A welding machine's drive frame stands on a flat deck around a live collector. Its main plate, 12 mm thick, needs a second plate at right angles to it, which braces it and closes the collector's back against fingers.

Measured from the collector's axis and the deck's top:

- The main plate's inner face is 70 mm to the left.
- A gearbox lies across the back, from 116 to 188 mm behind the axis and out to 68 mm on the right. Its underside is 203 mm up, and it is shifted by up to 1.25 mm when its gear is set.
- The live rings and their spacers reach out 58 mm.
- A curved guard closes the right side. Its rear edge is 74 mm to the right and 118 mm behind the axis.
- A spring on the main plate tips it sideways with 10 N m.
- The deck and the main plate may be drilled to suit.
- Yearly need: 40.

This plate is both a brace and a guard, so I make it one solid panel without openings: 12 mm aluminium 6061, laser-cut, 136 mm wide and 201.5 mm high. It fills the back from the main plate almost to the gearbox's right end. The 8 mm slot that this leaves beside the curved guard keeps out a 12 mm test finger. The 1.5 mm gap under the gearbox is more than its 1.25 mm of adjustment, and still too narrow for a finger.

The thickness comes from the joints. All screws enter the plate's edges, and an M6 thread in a 12 mm edge leaves 3 mm of metal on each side. Two threads in the bottom edge, 96 mm apart, hold it to the deck. Two in the left edge, 30 and 145 mm up, hold the main plate. With 115 mm between them, the 10 N m becomes about 87 N a screw. The threads are 16 mm deep, because aluminium threads are weak.

The part in CadQuery (millimetres):

```python
"""End plate. x is from the collector's axis and z from the deck's top, but y is from the plate's inner face, 116 mm behind the axis."""

import cadquery as cq

PITCH = {3: 0.5, 4: 0.7, 5: 0.8, 6: 1, 8: 1.25, 10: 1.5, 12: 1.75, 16: 2, 24: 3}


def grid(first, second):
    return [(a, b) for a in first for b in second]


def both(size):
    return -size, size


PLATE = 12
HUB_TOP = 75
BEARING_H = 55
TUBE_L = 372
LOWER_Z = HUB_TOP + BEARING_H
TUBE_Z = LOWER_Z + PLATE
TOP_Z = TUBE_Z + TUBE_L
DECK_Z = TOP_Z + PLATE
MAIN_X = -82
END_PLATE_Y = 116
END_FOOT_BOLTS = grid(both(48), [END_PLATE_Y + PLATE / 2])
END_SIDE_BOLTS = grid([END_PLATE_Y + PLATE / 2], (30, 145))
CRANK_Z = 781
GEARBOX_R = 52


def holes(d, depth, face, places):
    return face.pushPoints(places).circle(d / 2).extrude(depth)


def tapped(d, depth, face, places):
    """Blind tapped holes, drilled three pitches deeper than their thread."""
    drill = round(d - PITCH[d] + 0.01, 1)
    return holes(d, depth, face, places).union(
        holes(drill, depth + 3 * PITCH[d], face, places)
    )


x = MAIN_X + PLATE
foot = cq.Workplane("XY")
side = cq.Workplane("YZ", origin=(x, 0, 0))

plate = (
    cq.Workplane("XY", origin=(x, 0, 0))
    .box(66 - x, PLATE, CRANK_Z - GEARBOX_R - 1.5 - DECK_Z, centered=False)
    .edges("|Y")
    .fillet(3)
    .cut(tapped(6, 16, foot, [(bolt_x, PLATE / 2) for bolt_x, _ in END_FOOT_BOLTS]))
    .cut(tapped(6, 16, side, [(PLATE / 2, z) for _, z in END_SIDE_BOLTS]))
)

result = plate
```
